Five switch positions, 16° apart, are fixed by this part, which sits on a 42 mm neck with one 8 mm keyway cut to 18 mm from the axis, on the side to which the handle's nose points in the middle position, under a 62 mm round nut. Heights are from its underside at the neck: a handle 4 mm thick turns about the axis with its lower edge at 35 mm, reaches 41.5 mm to either side when home, and is drawn 32 mm away from its nose to be turned as a lever. A screwed cap with a 90 x 3 mm thread and an O-ring of 89 x 2.5 mm seats at -3 mm, rings 62 mm across lie below, and the tank's cover may come up to -8 mm; outdoors, the locked handle must bear 10 N m, and 5,000 are made a year.

The slots, the key and the cap's thread must agree in angle and height, and a die casting in A380 gives all three at once. One half of the die forms both key and slots, so their angle does not depend on how the die closes.

The hub is 9 mm high under the nut. Round it a 3 mm deck leads to a brim 105 mm across, whose underside is at -6 mm, 2 mm clear of the cover.

The slots stand in a crown of 37.5 mm mean radius. It is a sector of 84° plus its rounded ends, because a full ring would block the lever on the far side. Each slot is 9 mm deep and narrows from 4.9 to 4.3 mm, with a flare to lead the nose in. A torque of 10 N m puts 267 N on one tooth, about 50 MPa if it acts at half height.

The part in CadQuery (millimetres):

```python
"""Position flange, its underside at z = 0. Sizes that end in _H are heights from the underside of the tank's cover, 16 lower."""

import math

import cadquery as cq

DRAFT = 1
TAPS = 6
STEP = 16
NECK_D = 42
KEYWAY_W, KEYWAY_R = 8, 18
COVER_T, SPACERS, SPACER_T = 5, 3, 1  # a spacer comes out for each millimetre of cover from 5 to 8
GLAND_T = 8
SPACER_H = COVER_T + GLAND_T
FLANGE_H = SPACER_H + SPACERS * SPACER_T
HUB_D, HUB_L, HUB_PLAY, KEY_PLAY, DECK_T = 54, 9, 0.25, 0.2, 3
BRIM_H, BRIM_T, GATE_FLAT = 13, 3, 1.1  # the cap's seat; the brim's underside is 2 clear of the thickest cover
CAP_THREAD = 90
CAP_D = 105
CAP_SEAL_BORE = 89
CAP_RECESS = 2.2
GUIDE_H = 62
HANDLE_W = 22
FORK_H = GUIDE_H - HANDLE_W / 2
CROWN_R, CROWN_T, CROWN_ANGLE = 37.5, 5.2, 84
SLOT_W, SLOT_DEEP, SLOT_LEAD = 4.9, 9, 1.2  # drafted to 4.3 at the handle's edge
CROWN_TOP = FORK_H + SLOT_DEEP - FLANGE_H


def outline(corners):
    """A face through corners (x, y), or (x, y, radius) where they are rounded."""
    points = [corner[:2] for corner in corners]
    face = cq.Sketch().polygon(points + points[:1])
    for x, y, radius in [corner for corner in corners if len(corner) == 3]:
        face = face.reset().vertices(cq.selectors.NearestToPointSelector((x, y, 0))).fillet(radius)
    return face.reset()


seat, roof, thread_r = BRIM_H - FLANGE_H, HUB_L - DECK_T, CAP_THREAD / 2

# hub, deck, brim, the cap seal's groove and the cap's thread
profile = outline([
    (0, 0), (HUB_D / 2, 0), (HUB_D / 2 + 0.3, roof, 1.5), (thread_r - 4.4, roof, 1), (thread_r - 3.8, seat - BRIM_T),
    (CAP_D / 2 - 0.2, seat - BRIM_T), (CAP_D / 2, seat), (CAP_SEAL_BORE / 2, seat, 0.8),
    (CAP_SEAL_BORE / 2, seat + CAP_RECESS), (thread_r, seat + CAP_RECESS), (thread_r, HUB_L), (0, HUB_L),
])
flange = cq.Workplane("XZ").placeSketch(profile).revolve(360, (0, 0, 0), (0, 1, 0))

# the crown is a sector, which leaves room for spanners and for the lever
foot_r = CROWN_T / 2
top_r = foot_r - (CROWN_TOP - HUB_L) * math.tan(math.radians(DRAFT))
crown = (
    cq.Workplane("XZ")
    .polyline([
        (CROWN_R - foot_r, HUB_L), (CROWN_R + foot_r, HUB_L),
        (CROWN_R + top_r, CROWN_TOP), (CROWN_R - top_r, CROWN_TOP),
    ])
    .close()
    .revolve(CROWN_ANGLE, (0, 0, 0), (0, 1, 0))
    .rotate((0, 0, 0), (0, 0, 1), -CROWN_ANGLE / 2)
)
crown_end = (
    cq.Workplane("XZ")
    .polyline([
        (CROWN_R, HUB_L), (CROWN_R + foot_r, HUB_L),
        (CROWN_R + top_r, CROWN_TOP), (CROWN_R, CROWN_TOP),
    ])
    .close()
    .revolve(180, (CROWN_R, 0, 0), (CROWN_R, 1, 0))
    .rotate((0, 0, 0), (0, 0, 1), CROWN_ANGLE / 2)
)
crown = crown.union(crown_end).union(crown_end.mirror("XZ"))
crown_foot = cq.selectors.BoxSelector(
    (0, 1 - thread_r, HUB_L - 0.1), (thread_r - 1, thread_r - 1, HUB_L + 0.1), boundingbox=True
)
flange = flange.union(crown).edges(crown_foot).fillet(1)

# bore and key
key = (
    cq.Workplane("XY", origin=(KEYWAY_R + HUB_PLAY + KEYWAY_W / 2, 0, 0))
    .placeSketch(cq.Sketch().rect(KEYWAY_W, KEYWAY_W - KEY_PLAY).vertices().fillet(0.8).reset())
    .extrude(HUB_L, taper=2 * DRAFT)
)
bore = cq.Workplane("XY").circle((NECK_D + HUB_PLAY) / 2).extrude(HUB_L, taper=-2 * DRAFT).cut(key)
flange = flange.cut(bore)

# one for each position, flared to lead the nose in
slot = (
    cq.Workplane("XY", origin=(0, 0, CROWN_TOP))
    .polyline([
        (-3.2, -SLOT_W / 2 - SLOT_LEAD), (-1, -SLOT_W / 2), (CROWN_T, -SLOT_W / 2),
        (CROWN_T, SLOT_W / 2), (-1, SLOT_W / 2), (-3.2, SLOT_W / 2 + SLOT_LEAD),
    ])
    .close()
    .extrude(-SLOT_DEEP, taper=2 * DRAFT)
    .val()
)
slots = (
    cq.Workplane("XY")
    .polarArray(CROWN_R, -2 * STEP, STEP, TAPS - 1, fill=False)
    .eachpoint(lambda loc: slot.moved(loc))
)
flange = flange.cut(slots)

# the gate is trimmed on this flat
gate = cq.Workplane("XY").box(CAP_D, CAP_D, CAP_D).translate((0, CAP_D - GATE_FLAT, 0))
result = flange.cut(gate)
```
